In a salad spinner's lid, this gear passes the crank's motion down to the plate that turns the basket. Take the top face of its bearing as datum. The bearing is 8.5 mm long, and its bore tapers from 14 mm to 13.8 mm at the bottom. The crank's internal gear has 77 teeth of module 1.25 and 20° pressure angle. Its axis is 36.25 mm away, its teeth start 0.5 mm up, and its roof is 10 mm up. It pushes with up to 54 N at the teeth, either way, at up to 730 rpm. The plate's hub begins 9 mm down and has a socket with two flats, about 11 mm apart, from 9 to 14.5 mm down. Two prongs 4.6 mm wide rise from it on the axis, 8 mm across their outsides, and end in barbs about 9.7 mm across. Both spans run along the flats. The barbs' catching faces lie 2.25 mm up. It runs wet, without grease. Make 200,000 a year.

The centre distance sets the teeth: 77 − 2 × 36.25 / 1.25 = 19. I mould it in acetal, which runs without grease in a plastic bearing and has strong teeth. The face is 8 mm, of which 7.5 mm meshes. With a form factor of 0.31, 54 N bends a tooth at 54 / (7.5 × 1.25 × 0.31), about 19 MPa, which acetal stands.

The shaft is 13.7 mm thick, for 0.15 mm of play a side, and tapers with the bore. It is 14.5 mm long, and its last 6 mm have flats 11 mm apart to turn the plate.

The gear's underside rests on the bearing. A 14 mm pocket in its top leaves a floor 2 mm thick, and the plate's barbs catch on that. They come up through an opening of 8.4 × 6.6 mm, which also cores the shaft. Both hollows keep the walls even, and everything draws straight up or down without slides.

CAD program (CadQuery, mm):

```python
"""Pinion."""

from math import acos, cos, pi, radians, sin, tan
import cadquery as cq

WALL = 2
PLAY = 0.15
DRAFT = 0.6
CORNER = 0.6  # radius in inside corners
MODULE = 1.25
PRESSURE_ANGLE = 20
PINION_TEETH = 19
BACKLASH = 0.2
FACE = 8
SHAFT_D = 14
SHAFT_L, KEY_L, KEY_FLATS, PINION_POCKET = 14.5, 6, 11, 14
CORE_X, CORE_Y = 8.4, 6.6  # opening for the plate's prongs
SPOKES = 8
ROTOR_ANGLE = 180 / SPOKES  # the gear and the 8-spoked plate are fitted turned by this, which brings a tooth to the mesh


def teeth(count, inner, outer, thickness, root, tip, plane):
    """Involute flanks from inner to outer radius, closed by arcs through root and tip; one tooth lies on the plane's x axis."""
    pitch_r = MODULE * count / 2
    base_r = pitch_r * cos(radians(PRESSURE_ANGLE))
    involute = lambda r: tan(acos(min(base_r / r, 1))) - acos(min(base_r / r, 1))
    half = lambda r: thickness / 2 / pitch_r + involute(pitch_r) - involute(r)
    at = lambda r, angle: (r * cos(angle), r * sin(angle))
    pitch = 2 * pi / count
    outline = cq.Workplane(plane).moveTo(*at(inner, -half(inner)))
    for a in (pitch * k for k in range(count)):
        outline = (
            outline
            .threePointArc(at(pitch_r, a - half(pitch_r)), at(outer, a - half(outer)))
            .threePointArc(at(tip, a), at(outer, a + half(outer)))
            .threePointArc(at(pitch_r, a + half(pitch_r)), at(inner, a + half(inner)))
            .threePointArc(at(root, a + pitch / 2), at(inner, a + pitch - half(inner)))
        )
    return outline.close()


pitch_r = MODULE * PINION_TEETH / 2
tip = pitch_r + MODULE
turn = radians(90 - ROTOR_ANGLE)
gear = teeth(
    PINION_TEETH,
    pitch_r * cos(radians(PRESSURE_ANGLE)),
    tip,
    (pi * MODULE - BACKLASH) / 2,
    pitch_r - 1.25 * MODULE,
    tip,
    cq.Plane(origin=(0, 0, 0), xDir=(cos(turn), sin(turn), 0), normal=(0, 0, 1)),
).extrude(FACE)

shaft = cq.Workplane("XY").circle(SHAFT_D / 2 - PLAY).extrude(-SHAFT_L, taper=DRAFT)

# driving flats
flats = (
    cq.Workplane("XY", origin=(0, 0, KEY_L - SHAFT_L))
    .rarray(1, KEY_FLATS + 4, 1, 2)
    .rect(SHAFT_D, 4)
    .extrude(-KEY_L, taper=-DRAFT)
)

# pocket, whose floor the plate's barbs catch on
pocket = (
    cq.Workplane("XY", origin=(0, 0, FACE))
    .circle(PINION_POCKET / 2)
    .extrude(WALL - FACE, taper=1)
    .faces("<Z")
    .edges()
    .fillet(CORNER)
)

core = (
    cq.Workplane("XY", origin=(0, 0, WALL))
    .placeSketch(cq.Sketch().rect(CORE_X, CORE_Y).vertices().fillet(1))
    .extrude(-SHAFT_L - WALL, taper=-DRAFT)
)

result = gear.union(shaft.cut(flats)).cut(pocket).cut(core)
```
